Six aluminium spokes, 20 mm thick and 250 mm high, meet at 60 degrees in the middle of a shaker's welded table, between a bottom plate at height 0 and a screwed-on top plate at 250 mm. This part joins them there. It may reach 65 mm from the axis, and the spokes are cut to suit. The top plate has six holes for M8 countersunk screws on a 64 mm circle, midway between the spokes. If a 2,000 kg specimen stands on the middle alone, 5 g and its weight press down with 118 kN. Six a year are made.

Bars of 20 mm that run on to the axis collide about 17 mm short of it, and no torch gets in between. They need a core with a flat for each. Hexagon bar already has six, so I saw a length of it and machine no sides.

At 100 mm across flats each side is 57.7 mm wide, which leaves 19 mm beside a spoke for the weld. The bar is 6061, like the spokes, so it welds well with them. A tube would be lighter, but it would have no metal for the top plate's screws.

The corners point between the spokes, and the six M8 threads, 19 mm deep, lie in line with them. Under 118 kN the solid section of about 87 cm² bears 14 MPa. The bar is sawn 4 mm too long; after welding, its top is skimmed level with the ribs at 250 mm.

The model, in build123d:

```python
"""Hub, standing on the bottom plate at z = 0. It is drawn with corners and threads at the angles of SPOKES, and is welded in turned by 30 degrees, so that its flats face the spokes."""

import math
from collections import namedtuple
from functools import cache
from build123d import *

def sin(angle):
    return math.sin(math.radians(angle))


def cos(angle):
    return math.cos(math.radians(angle))


def polar(r, angle, *z):
    return (r * cos(angle), r * sin(angle), *z)


CORE_H = 250
HUB_AF = 100
METRIC = {3: (0.5, 3.4, 5.5, 2.5), 4: (0.7, 4.5, 7, 3), 5: (0.8, 5.5, 8.5, 4), 6: (1, 6.6, 10, 5), 8: (1.25, 9, 13, 6),
          10: (1.5, 11, 16, 8), 12: (1.75, 13.5, 18, 10), 16: (2, 17.5, 24, 14), 20: (2.5, 22, 30, 17), 24: (3, 26, 36, 19)}
UP, DOWN = (0, 0, 1), (0, 0, -1)
Hole = namedtuple("Hole", "at way d depth tap pitch thread sink cone lead ream housing", defaults=(0, 0, 0, None, 0, 0.5, False, ()))


def tapped(at, way, size, thread, depth=None, pitch=None, **more):
    pitch = pitch or METRIC[size][0]
    return Hole(at, way, round(size - pitch, 1), depth or thread + math.ceil(3 * pitch), size, pitch, thread, **more)


def point(place, at):
    return tuple((place * Pos(*at)).position)


def direction(place, way):
    return tuple((place * Pos(*way)).position - place.position)


def carried(place, holes):
    return [h._replace(at=point(place, h.at), way=direction(place, h.way)) for h in holes]


def outline(points):
    """A face through (x, y) points; (x, y, r) is reached by an arc, counter-clockwise if r is positive."""
    edges = []
    for a, b in zip(points[-1:] + points, points):
        p, q = Vector(*a[:2]), Vector(*b[:2])
        if len(b) == 2:
            edges.append(Edge.make_line(p, q))
        else:
            rise = math.copysign(abs(b[2]) - math.sqrt(max(b[2] ** 2 - (q - p).length ** 2 / 4, 0)), b[2])
            edges.append(Edge.make_three_point_arc(p, (p + q) / 2 + (q - p).normalized().cross(Vector(UP)) * rise, q))
    return Face(Wire(edges))


def prism(points, height, z=0, mode=Mode.ADD, on=Location()):
    if len(points) == 2 and all(len(p) == 3 for p in points):
        face = Pos((points[0][0] + points[1][0]) / 2, points[0][1]) * Face(Wire.make_circle(points[0][2]))
    else:
        face = outline(points)
    extrude(on * Pos(0, 0, z) * face, height, dir=direction(on, UP), mode=mode)


def drill_point(d):
    """Drills over 25 are flat."""
    return 0.3 * d if d <= 25 else 0


@cache
def hole_body(h):
    mouth = (h.tap or h.d) / 2
    if h.sink:
        steps = [(h.sink[0] / 2, -h.lead), (h.sink[0] / 2, h.sink[1]), *(h.housing or [(mouth, h.sink[1])])]
    else:
        steps = [(h.cone / 2 + h.lead, -h.lead), (mouth, h.cone / 2 - mouth)] if h.cone else [(mouth, -h.lead)]
    steps += [(mouth, h.thread), (h.d / 2, h.thread)] if h.tap else []
    steps += [(h.d / 2, h.depth), (0, h.depth + drill_point(h.d)), (0, -h.lead)]
    return Solid.revolve(Rot(90, 0, 0) * outline(steps), 360, Axis.Z)


def drill(holes):
    if holes:
        add([hole_body(h._replace(at=None, way=None)).moved(Plane(h.at, z_dir=h.way).location) for h in holes], mode=Mode.SUBTRACT)


def hexagon(flats):
    return [polar(flats / 2 / cos(30), angle) for angle in range(0, 360, 60)]


Plate = namedtuple("Plate", "t edge windows holes", defaults=((), ()))


def plate(p, on=Location()):
    """A cut plate: its edge, its windows, and its drilled holes."""
    prism(p.edge, p.t, on=on)
    for window in p.windows:
        prism(window, p.t, mode=Mode.SUBTRACT, on=on)
    drill(carried(on, p.holes))


SPOKES = {angle: Rot(0, 0, angle) * Pos(HUB_AF / 2, 0) for angle in range(0, 360, 60)}
HUB = Plate(CORE_H, hexagon(HUB_AF), holes=[tapped(polar(32, a, CORE_H), DOWN, 8, 19) for a in SPOKES])


@cache
def make_hub():
    with BuildPart() as hub:
        plate(HUB)
    return hub.part


result = make_hub()
```
